Three of these hold a motor's resolver once it has been turned to its zero, which makes 36,000 a year. Radii are from the shaft's axis: the resolver's rim ends at 18.4 mm and its neck behind the rim at 16.75; beside it stands a housing post with an M2.5 thread at 22 and a raised heel, level with the rim, from 24.45 to 25.5. The screw pulls with up to 700 N, and the resolver should come out past the clamp when the screw is only loosened. The room is dry and sealed.

A plain round disc would hold the rim but would have to be taken off to free the resolver. This one is 10 mm across with a flat 3.4 mm from its centre. In use the round side reaches in to a radius of 17 mm and covers 1.4 mm of the rim, just clear of the neck. Turned half round, the flat stands at 18.6 mm and the rim passes.

In the holding position the flat side still rests on about 1 mm of the heel, so the disc bridges from heel to rim and the screw presses on both.

That bridge sets the thickness. With 700 N between supports 6.05 mm apart, the moment is 700 × 3.6 × 2.45 / 6.05 = 1,020 N mm. Beside the 2.9 mm hole, 7.1 mm of width and 1.9 of thickness give 4.27 mm³, so 239 MPa, below the 355 of S355.

It is pierced and blanked from strip, tumbled and zinc-plated.

The model, in build123d:

```python
"""Resolver clamp."""

from build123d import *

ROOT_R = 1
M25_CLEAR = 2.9
CLAMP_D = 10
CLAMP_T = 1.9
CLAMP_FLAT = 3.4
BASE = (Align.CENTER, Align.CENTER, Align.MIN)


def clamp_outline():
    """A disc with one flat: turned half round, it lets the resolver pass."""
    with BuildSketch() as outline:
        Circle(CLAMP_D / 2)
        with Locations((CLAMP_FLAT, 0)):
            Rectangle(CLAMP_D, CLAMP_D, align=(Align.MIN, Align.CENTER), mode=Mode.SUBTRACT)
        fillet(outline.vertices().group_by(Axis.X)[-1], ROOT_R)
    return outline.sketch


with BuildPart() as clamp:
    extrude(clamp_outline(), CLAMP_T)
    Cylinder(M25_CLEAR / 2, CLAMP_T, align=BASE, mode=Mode.SUBTRACT)

result = clamp.part
```
